In a motorised lid drive, a 5 mm thick crank pushes a 13 mm roller down with a ground face; this part closes the track from below, so that the crank can also pull the roller up. Measured from the shaft's axis along the crank, the roller's centre stays between 48.5 and 49.9 mm. The crank offers a flat seat 6.8 mm below that line, from its hub of 13 mm radius out to 38.5 mm, and ends at 56. The ground face must stay open to the wheel until it is finished. If someone leans on the lid, each roller presses on this part with up to 170 N. We need 400 a year.

Because the track above has to be ground first, this side is a separate bar, screwed on afterwards. It is sawn from flat C45, 40 x 6 x 5 mm, and drilled; nothing else needs machining. The seat leaves 0.3 mm under the roller, so the roller touches only one side at a time and can turn.

The bar runs from 16 mm, clear of the hub, to the crank's end at 56. Two M2.5 screws hold it at 21 and 35 mm, the outer one as near to the roller as the seat allows with some metal round its thread. The weakest section is at that outer hole: 170 N x 14.9 mm on 2.3 x 6 mm gives about 183 MPa, which C45 carries without hardening. The 2.7 mm holes go straight through, and the screw heads stay below, away from the roller.

The model, in FreeCAD:

```python
"""Crank jaw."""

import FreeCAD as App
import Part
from FreeCAD import Vector

CLEAR = {2.5: 2.7, 3: 3.4, 4: 4.5, 5: 5.5}
ROLLER = (6, 13, 5, 8.2)
CRANK_T = 5
CRANK_L = 56
JAW_SEAT = -ROLLER[1] / 2 - 0.3
JAW_L, JAW_H, JAW_SCREW, JAW_SCREW_X = 40, 6, 2.5, (-35, -21)  # screwed on once the track above it is ground


jaw = Part.makeBox(JAW_L, JAW_H, CRANK_T, Vector(-CRANK_L, JAW_SEAT - JAW_H, 0))
for x in JAW_SCREW_X:
    hole = Part.makeCylinder(CLEAR[JAW_SCREW] / 2, JAW_H + 2, Vector(x, JAW_SEAT + 1, CRANK_T / 2), Vector(0, -1, 0))
    jaw = jaw.cut(hole)

result = jaw
Part.show(result)
```
